We need a light wheel, without its tyre, for the undercarriage of a 193 g indoor aircraft: two per aircraft, six a year.

The tyre is a standard O-ring, 16 mm inside diameter and 3 mm cord, centred on the wheel. It must stay on without glue, and come off by hand when worn. The wheel turns freely on a fixed aluminium tube of 2 mm diameter. Two nylon collars of 3 mm diameter keep it in place; their inner faces stand 3.7 mm to each side of the wheel's middle plane. The wires of the leg pass at least 7 mm to each side of that plane.

At landing the wheel takes 2.7 N upward, and up to 1 N sideways at the tread. It rolls for a few metres per flight on a clean wooden floor, with no lubrication.

Loads are tiny, so low mass and free running decide the shape. PA12 runs dry on aluminium, and powder printing gives spokes and a groove in one piece without a mould.

The groove's bottom is 16.8 mm across, which stretches the O-ring by 5%. That grip and the 0.8 mm deep groove hold it without glue. The rim is 3.6 mm wide with 1.4 mm of nylon under the groove. Six spokes of 1.6 × 2.4 mm join it to the nave.

The nave is 7 mm long, which leaves 0.2 mm of play at each collar. One newton sideways at the tread, some 11 mm from the axle, is then held by about 1.6 N at each end of the bore. The bore is 2.3 mm, so that it runs freely as printed. Chamfers bring the nave's end faces down to 3.2 mm, close to the collars' 3 mm, which keeps the rubbing radius small.

The model, in OpenSCAD:

```openscad
// Wheel.

$fn = 96;

PRINT_PLAY = 0.3;
TYRE_BORE = 16;
TYRE_CORD = 3;
RIM_W = 3.6;
NAVE_D = 4.4;
NAVE_L = 7;
SPOKES = 6;
TYRE_STRETCH = 0.4;
AXLE_D = 2;

rim = TYRE_BORE / 2 + TYRE_STRETCH;
nave_chamfer = 0.6;
eps = 0.01;

module rim_ring() {
    rotate_extrude()
        difference() {
            translate([rim - 1.4, -RIM_W / 2])
                square([0.8 + 1.4, RIM_W]);
            // seat of a 16 x 3 O-ring, which it stretches by 5%
            translate([rim + TYRE_CORD / 2, 0])
                circle(d = TYRE_CORD);
        }
}

module spokes() {
    for (i = [0 : SPOKES - 1])
        rotate([0, 0, i * 360 / SPOKES])
            translate([rim / 2, 0, 0])
                cube([rim - 2, 1.6, RIM_W - 1.2], center = true);
}

module nave() {
    hull() {
        cylinder(d = NAVE_D, h = NAVE_L - 2 * nave_chamfer, center = true);
        cylinder(d = NAVE_D - 2 * nave_chamfer, h = NAVE_L, center = true);
    }
}

difference() {
    union() {
        rim_ring();
        spokes();
        nave();
    }
    cylinder(d = AXLE_D + PRINT_PLAY, h = NAVE_L + 2 * eps, center = true);
}
```
